Balls of 39.5 to 40.6 mm pass through this sleeve into a throwing head. The head tilts with it (20° down, 30° up) and rolls round it, 90° each way. Datum: tilt axis x crosses ball axis y; forward is −y, and right is +x, as seen from the front.

**Fork behind.** Cheeks' inner faces at x 27 and −27.3. M4 pivot screws on the tilt axis reach 4.8 mm inward from x ±27. A clamp screw, M4, enters from the right at y 11 and pulls with 375 N. Ledges in the fork stop a tail of 4.8 mm radius centred there, on both sides. Balls roll off rails 20.4 mm below the axis that end at y 11.2.

**Head in front.** A lip, bore 47.4, from y −8 to −10.5; then a bore of 50.4 to y −28.3. A key, 3 mm wide, sits at the left at level roll, y −14 to −20, its inner face at radius 23.7.

Roll should slip at about 0.5 N m. The head weighs 0.3 kg, 60 mm ahead. 20,000 a year.

One part has to be ball tube, tilt pivot and roll bearing. Polycarbonate takes the clamp's 375 N and the heat-set M4 inserts, and moulds with two halves for the grooves and slides for bore and front face.

The tube is 47 mm outside and reaches 28 mm forward. The bore narrows in one taper from 43.6 mm at the pivot to 41.5 mm, so no ball meets a step inside it. At the mouth one does when the head is far down: at 20° the lower lip stands 0.8 mm above the rails, and a ball needs a push of about a third of its weight to get over it. The mouth is raked 7°, which keeps its lower lip near the rails when the head is raised.

Four flanges, 50 mm across, make two grooves. The rear one, 2.8 mm wide at the tube, holds the head's 2.5 mm lip. The front one takes a 2 mm O-ring, squeezed to 1.7 mm in the 50.4 mm bore, for the roll friction.

Ribs at top and bottom, offset by half the key's width, stop the roll at 90°. The ears are about 5 mm deep at the pivots, enough for 4 mm inserts. Each ear runs back into a tail for the tilt stops, and the right tail has the clamp's insert.

The part in CadQuery (millimetres):

```python
"""Tilt sleeve."""

import math
import cadquery as cq

RIB_DRAFT = 0.6
INSERT_HOLE = 5  # for slim M4 heat-set inserts
BORE = 42
YOKE_HALF = 30
CHEEK_T = 3
EAR_HALF = YOKE_HALF - CHEEK_T
EAR_R, EAR_DEPTH = 6.2, 8
TAIL_L = 11
TAIL_R = 4.8
TAIL_T = 4.8
SLEEVE_R, FLANGE_R, SLEEVE_L, RING_Y, SLEEVE_RAKE = 23.5, 25, 28, -24.3, 7
KEY_W = 3
ROLL_STOP_X, ROLL_STOP_Y, ROLL_STOP_L = KEY_W / 2, -12, 10


def polar(radius, angle, centre=(0, 0)):
    return centre[0] + radius * math.cos(math.radians(angle)), centre[1] + radius * math.sin(math.radians(angle))


def slope(angle):
    return math.tan(math.radians(angle))


EAR_INSERTS = [(-1, 0), (1, 0), (1, TAIL_L)]  # side, place


def sleeve_mouth():
    """Raked, so that its lower lip stays near the fork's rails when the head is raised."""
    reach = 30
    shift = reach * slope(SLEEVE_RAKE)
    return (
        cq.Workplane("YZ")
        .polyline([(-shift, reach), (shift, -reach), (10, -reach), (10, reach)])
        .close()
        .extrude(reach, both=True)
    )


def sleeve_bore():
    """Widens toward the fork in one taper, without a step for a ball to climb."""
    return (
        cq.Workplane("XY")
        .polyline([(0, -SLEEVE_L - 1), (BORE / 2 - 0.3, -SLEEVE_L - 1), (BORE / 2 + 0.8, 0), (EAR_HALF - TAIL_T, 20), (0, 20)])
        .close()
        .revolve(360, (0, 0, 0), (0, 1, 0))
    )


def left_ear():
    """Ear with a tail, which widens inward from its outer face."""
    tail_r = TAIL_R - 0.05
    angle = math.degrees(math.acos((EAR_R - tail_r) / TAIL_L))
    return (
        cq.Workplane("YZ", origin=(-EAR_HALF, 0, 0))
        .moveTo(*polar(EAR_R, angle))
        .threePointArc((-EAR_R, 0), polar(EAR_R, -angle))
        .lineTo(*polar(tail_r, -angle, (TAIL_L, 0)))
        .threePointArc((TAIL_L + tail_r, 0), polar(tail_r, angle, (TAIL_L, 0)))
        .close()
        .extrude(EAR_DEPTH, taper=-RIB_DRAFT)
    )


sleeve = cq.Workplane("XZ", origin=(0, 5, 0)).circle(SLEEVE_R).extrude(SLEEVE_L + 5).cut(sleeve_mouth())

# flanges on both sides of the head's lip and of the O-ring
for y in (-5.8, -10.6, RING_Y + 3.2, RING_Y - 1.1):
    flange = (
        cq.Workplane("XY")
        .polyline([(SLEEVE_R - 0.5, y), (SLEEVE_R - 0.5, y - 2.1), (FLANGE_R, y - 1.9), (FLANGE_R, y - 0.2)])
        .close()
        .revolve(360, (0, 0, 0), (0, 1, 0))
    )
    sleeve = sleeve.union(flange)

for z in (SLEEVE_R - 1, 0.2 - FLANGE_R):  # roll stops, which the key in the head's neck meets
    stop = (
        cq.Workplane("XZ", origin=(0, ROLL_STOP_Y, 0))
        .moveTo(ROLL_STOP_X, z)
        .rect(2, 2.3, centered=False)
        .extrude(ROLL_STOP_L)
    )
    sleeve = sleeve.union(stop)

# ears, each with a tail for the tilt stops; the clamp screw holds the right tail, at +x
ear = left_ear()
sleeve = sleeve.union(ear).union(ear.mirror("YZ"))

sleeve = sleeve.cut(sleeve_bore())

for sign, y in EAR_INSERTS:
    insert_hole = cq.Solid.makeCone(
        INSERT_HOLE / 2,
        INSERT_HOLE / 2 - EAR_DEPTH * slope(RIB_DRAFT),
        EAR_DEPTH,
        pnt=cq.Vector(sign * EAR_HALF, y, 0),
        dir=cq.Vector(-sign, 0, 0),
    )
    sleeve = sleeve.cut(cq.Workplane(obj=insert_hole))

result = sleeve
```
